The bottom half of a toy drone's ball cage is also its stand: the 65 g toy must rest upright on the floor, survive wall hits at 1 m/s and let its battery out at the front. With the ball's centre as datum and a 75 mm outer radius already set by the top half, the seam zigzags between z 11 and z -11, its slopes 30° off upright; the top half's 2.8 mm spigots sit at 70.6 mm radius, five ending at z 9.3, one of them at the nose, and five midway between ending at z -12.1 after passing through the eyes of the frame's struts, which are 3 mm thick, 4.7 mm long and 4.3 mm wide and float 0.3 mm each way along their struts. Screws of 1.4x5 mm with 2.7 mm heads enter from below, and the battery, 26 mm wide between z -15.5 and z -27.7, leaves straight forward. Plan for 100,000 a year.

To stand, the ball is cut flat at z -67, which leaves a foot about 67 mm across round a 66 mm opening. With the mass near the centre it tips only past atan(33.7 / 67) = 27°. The wall is 1.2 mm, and thicker at the foot, where the inside is a cone instead of a sphere.

It's injection moulded in polypropylene, which flexes in a crash and springs back, and it draws along the pole.

Five high lugs have sockets 3 mm wide and 1.7 mm deep, 0.1 mm clear round the spigots, which bottom in them. Five low lugs are flat on top, so the spigots through the strut eyes land on them. All ten have 1.6 mm clearance holes, and the screw heads bear on their undersides.

A hexagonal window faces the nose. At the battery's height it's over 35 mm wide, so the 26 mm pack passes without aiming.

The part in CadQuery (millimetres):

```python
"""Lower cage."""

import math
import cadquery as cq

CAGE_R = 75
CAGE_WALL = 1.2
CAGE_IN = CAGE_R - CAGE_WALL
FOLD = 5  # the football pattern repeats five times round the pole
CENTRE_Z = 67  # flat of the base ring to the centre of the ball
RING_R = 33  # radius of the base opening
FOOT_R = (29.5, 44)  # between these radii the base ring is a cone inside, and so thicker
SEAM_Z = 11  # the seam zigzags this far above and below the equator
SEAM_LEAN = 30  # its slopes, from the upright
SEAM_CORNER = 3
HIGH_LUG_AT = 90  # bearing of a pentagon of the upper half, and of the lug under it
LOW_LUG_AT = HIGH_LUG_AT + 180 / FOLD
TOP_HEXAGON = (180 / FOLD, 46, [(11.9, 32.8, 3), (34.1, 49.3, 2.5), (33.8, 56.7, 2.5)])
PENTAGON = (0, 28, [(11.9, 10.5, 3.5), (20.9, 29.7, 3), (20.9, 33, 3), (0, 48.2, 4.5)])
SEAM_HEXAGON = (180 / FOLD, 12, [(13, -6.3, 2.5), (20.8, 7, 4), (20.8, 15.5, 4), (12.5, 30.5, 3.5)])
WINDOWS = (TOP_HEXAGON, PENTAGON, SEAM_HEXAGON)
LEVEL_BELOW = 40  # up to this latitude the level bars follow their parallel
LUG_AT_R = 70.6
LUG_R = 2.4
LUG_FLARE = 36
HIGH_LUG = (8.3, 13.4)  # underside and top of a pair of lugs
LOW_LUG = (-13.3, -8.2)
SPIGOT_D = 2.8
SPIGOT_DEPTH = 1.7  # each spigot bottoms on the lower lug, so that its screw clamps solid plastic
SPIGOT_PLAY = 0.1
CLEAR_D = 1.6
DRAFT = 1
STRUT_Z = -10.6
EYE_W, EYE_L, EYE_H, EYE_CORNER = 4.3, 4.7, 3, 1.2
EYE_FLOAT = 0.3  # each eye is slotted along its strut by this much both ways: cage and frame shrink apart, and the five slots still centre the frame


def tan(degrees):
    return math.tan(math.radians(degrees))


def polar(r, bearing, z=0):
    return cq.Vector(r * math.cos(math.radians(bearing)), r * math.sin(math.radians(bearing)), z)


def around(solid, bearing=0, r=0):
    """Copies of a solid round the pole, the first at this bearing."""
    return cq.Workplane("XY").polarArray(r, bearing, 360, FOLD).eachpoint(lambda loc: solid.val().moved(loc))


def turned(*profile):
    """A solid of revolution about z from its (radius, height) corners."""
    return cq.Workplane("XZ").polyline(profile).close().revolve(360, (0, 0, 0), (0, 1, 0))


def window(kind):
    """The cutter of one window about a pentagon at bearing 0; its walls point at the centre of the ball."""
    bearing, middle, side = kind
    corners = side + [(-b, lat, r) for b, lat, r in reversed(side) if b]
    way = lambda b, lat: polar(math.cos(math.radians(lat)), bearing + b, math.sin(math.radians(lat)))
    plane = cq.Plane(origin=way(0, middle) * (CAGE_R + 1), xDir=polar(1, bearing + 90), normal=way(0, middle))
    flat = lambda b, lat: plane.toLocalCoords(way(b, lat) * ((CAGE_R + 1) / way(b, lat).dot(plane.zDir))).toTuple()[:2]
    outline = cq.Workplane("XY").moveTo(*flat(*corners[0][:2]))
    for (b0, lat0, _), (b1, lat1, _) in zip(corners, corners[1:] + corners[:1]):
        if lat0 == lat1 < LEVEL_BELOW:
            outline = outline.threePointArc(flat(0, lat0), flat(b1, lat1))
        else:
            outline = outline.lineTo(*flat(b1, lat1))
    face = cq.Face.makeFromWires(outline.close().val())
    for b, lat, r in corners:
        corner = cq.Workplane(obj=face).vertices(cq.selectors.NearestToPointSelector((*flat(b, lat), 0)))
        face = face.fillet2D(r, corner.vals())
    outer = face.outerWire().moved(plane.location)
    return cq.Workplane(obj=cq.Solid.makeLoft([outer, outer.scale(0.8)], True))


def below_seam(far=CAGE_R + 15):
    """All that lies under the zigzag seam, with a pentagon at bearing 0."""
    near, run, foot = 50, SEAM_Z * tan(SEAM_LEAN), -SEAM_Z - 1
    flank = (
        cq.Workplane("YZ", origin=(near, 0, 0))
        .polyline([(-far, foot), (2 * run, foot), (2 * run, -SEAM_Z), (run, -SEAM_Z), (-run, SEAM_Z), (-far, SEAM_Z)])
        .close()
        .extrude(far - near)
        .edges("|X")
        .edges(cq.selectors.BoxSelector((near, -run - 1, -far), (far, run + 1, far)))
        .fillet(SEAM_CORNER)
        .rotate((0, 0, 0), (0, 0, 1), 90 / FOLD)
    )
    tooth = flank.intersect(flank.mirror("XZ"))
    under = cq.Workplane("XY", origin=(0, 0, -SEAM_Z)).rect(3 * far, 3 * far).extrude(-CAGE_R)
    return under.union(around(tooth))


def ball(r):
    """A sphere whose poles and meridian lie clear of the cage's lugs."""
    return cq.Workplane("XY").sphere(r).rotate((0, 0, 0), (0, 0, 1), 90 / FOLD + 9)


def band_backing():
    """Past the equator the ball leans in; there the band is upright inside, and so thicker, and draws off its core"""
    corner = 90 / FOLD - math.degrees(SEAM_Z * tan(SEAM_LEAN) / CAGE_IN)
    r, ends = math.sqrt(CAGE_IN**2 - SEAM_Z**2) - 0.03, 90 / FOLD + 2
    sections = []
    for z in (-SEAM_Z - 1, 5):
        lean = (z + SEAM_Z) * tan(0.6)
        points = [
            (r - lean, corner),
            (CAGE_IN + 0.3 - lean, ends),
            (CAGE_R + 8, ends),
            (CAGE_R + 8, -ends),
            (CAGE_IN + 0.3 - lean, -ends),
            (r - lean, -corner),
        ]
        sections.append(
            cq.Workplane("XY", origin=(0, 0, z))
            .polyline([polar(*p).toTuple()[:2] for p in points])
            .threePointArc((r - lean, 0), polar(r - lean, corner).toTuple()[:2])
            .close()
            .val()
        )
    return cq.Workplane(obj=cq.Solid.makeLoft(sections, True))


def hollow():
    chord = [(r, math.sqrt((CAGE_IN + 0.02) ** 2 - r**2)) for r in FOOT_R]
    return (
        ball(CAGE_IN)
        .cut(around(band_backing(), 180 / FOLD))
        .cut(turned(*chord, (FOOT_R[1], CAGE_R), (FOOT_R[0], CAGE_R)))
    )


def lattice():
    """One half of the football, pole up, with a pentagon at bearing 0 and its pole still closed."""
    half = ball(CAGE_R).cut(hollow()).cut(below_seam())
    for kind in WINDOWS:
        half = half.cut(around(window(kind)))
    return half


def lug_outline(z, grow=0):
    r, reach = LUG_R + grow, CAGE_R - LUG_AT_R
    touch = polar(r, 90 + LUG_FLARE)
    heel = touch.y + (reach - touch.x) * tan(LUG_FLARE)
    return (
        cq.Workplane("XY", origin=(LUG_AT_R, 0, z))
        .moveTo(touch.x, touch.y)
        .threePointArc((-r, 0), (touch.x, -touch.y))
        .lineTo(reach, -heel)
        .lineTo(reach, heel)
        .close()
        .val()
    )


def lug(back, face):
    """A screw lug on the inside of the seam band, at bearing 0; it narrows toward its face on the seam."""
    sections = [lug_outline(back), lug_outline(face, grow=-abs(face - back) * tan(DRAFT))]
    return cq.Workplane(obj=cq.Solid.makeLoft(sections, True)).intersect(ball(CAGE_R - CAGE_WALL / 2))


def eye_room():
    """A shallow pocket in the band, between a pair of low lugs, into which a strut's eye can float"""
    return (
        cq.Workplane("XY", origin=(0, 0, STRUT_Z))
        .box(EYE_L + 2 * EYE_FLOAT, EYE_W + 2 * SPIGOT_PLAY, EYE_H)
        .edges("|Z")
        .fillet(EYE_CORNER)
    )


r, pocket = SPIGOT_D / 2 + SPIGOT_PLAY, eye_room()
seat = turned((0, SEAM_Z - SPIGOT_DEPTH), (r, SEAM_Z - SPIGOT_DEPTH), (r, SEAM_Z - 0.2), (r + 0.2, SEAM_Z), (0, SEAM_Z))
cage = (
    lattice()
    .rotate((0, 0, 0), (1, 0, 0), 180)
    .rotate((0, 0, 0), (0, 0, 1), LOW_LUG_AT)
    .cut(cq.Workplane("XY").circle(RING_R).extrude(-CAGE_R - 1))
    .cut(cq.Workplane("XY", origin=(0, 0, -CENTRE_Z)).rect(3 * CAGE_R, 3 * CAGE_R).extrude(-CAGE_R))
    .cut(around(pocket, LOW_LUG_AT, LUG_AT_R))
)
for bearing, bottom, top in ((HIGH_LUG_AT, HIGH_LUG[0], SEAM_Z), (LOW_LUG_AT, LOW_LUG[0], STRUT_Z - EYE_H / 2)):
    ear = lug(bottom, top)
    hole = cq.Workplane("XY", origin=(0, 0, bottom)).circle(CLEAR_D / 2).extrude(top - bottom)
    cage = cage.union(around(ear, bearing)).cut(around(hole, bearing, LUG_AT_R))
cage = cage.cut(around(seat, HIGH_LUG_AT, LUG_AT_R))

result = cage
```
